In an inverted bucket steam trap, water and steam come up through the chamber floor and must be let out inside the upturned bucket, without a jet that lifts it. This part leads them there.

Heights are from the seat face in the floor.

- Floor: tapped hole M36 × 1.5, 19 mm deep, in a 48 mm spot face.
- Top: closed by a plug with an M30 × 1.5 thread, 12 mm long, and a 9 mm high hexagon. The plug's hexagon also serves to screw the pipe home.
- Bucket: 134 mm clear inside. Its rim hangs at 19 mm and rises to 32 mm. Fasteners in its roof reach down to 151 mm.
- Steam must enter above the rim, also with the bucket raised.
- Flow: 2,500 kg/h of condensate at up to 185 °C.
- Quantity: 1,000 a year.

Thick stainless 304 tube, 40 mm outside and 28 mm inside, gives most of the shape. The 28 mm bore is close to the tapping size for M30 × 1.5, so the plug's thread needs little cutting and keeps 5 mm of wall outside it.

Four 18 mm holes let the flow out sideways in opposite pairs, so their thrusts cancel. Together they have 1,018 mm², against 616 mm² in the bore. Their centres are 42 mm up, which puts their lower edge at 33 mm, just above the raised rim.

The pipe is 72 mm high. The thread for the plug is 15 mm deep and ends 6 mm above the holes.

At the foot, a 16 mm threaded spigot fits the 19 mm hole, and the 40 mm shoulder bears on the spot face. The tube is turned, threaded and cross-drilled.

The model, in CadQuery:

```python
"""Inlet pipe."""

import cadquery as cq

M30 = (30, 1.5)
M36 = (36, 1.5)
RELIEF = 3
PIPE_D, PIPE_BORE, PIPE_H, PIPE_SPIGOT = 40, 28, 72, 16
JET_D, JET_Z = 18, 42
PIPE_THREAD = 15


def thread_root(thread):
    """Diameter of a male thread's relief."""
    return thread[0] - 1.6 * thread[1]


def stud(thread, length):
    """A threaded end hanging from z = 0: the relief, and a chamfered tip."""
    r, root = thread[0] / 2, thread_root(thread) / 2
    relief = cq.Workplane("XY").circle(root).extrude(-RELIEF)
    return (
        cq.Workplane("XY", origin=(0, 0, -length))
        .circle(r)
        .extrude(length - RELIEF)
        .faces("<Z")
        .edges()
        .chamfer(r - root)
        .union(relief)
    )


part = (
    cq.Workplane("XY")
    .circle(PIPE_D / 2)
    .extrude(PIPE_H)
    .union(stud(M36, PIPE_SPIGOT))
    .faces(">Z")
    .workplane(origin=(0, 0, PIPE_H))
    .cboreHole(PIPE_BORE, M30[0], PIPE_THREAD)
)
for plane in ("XZ", "YZ"):
    jet = cq.Workplane(plane, origin=(0, 0, JET_Z)).circle(JET_D / 2).extrude(PIPE_D, both=True)
    part = part.cut(jet)

result = part
```
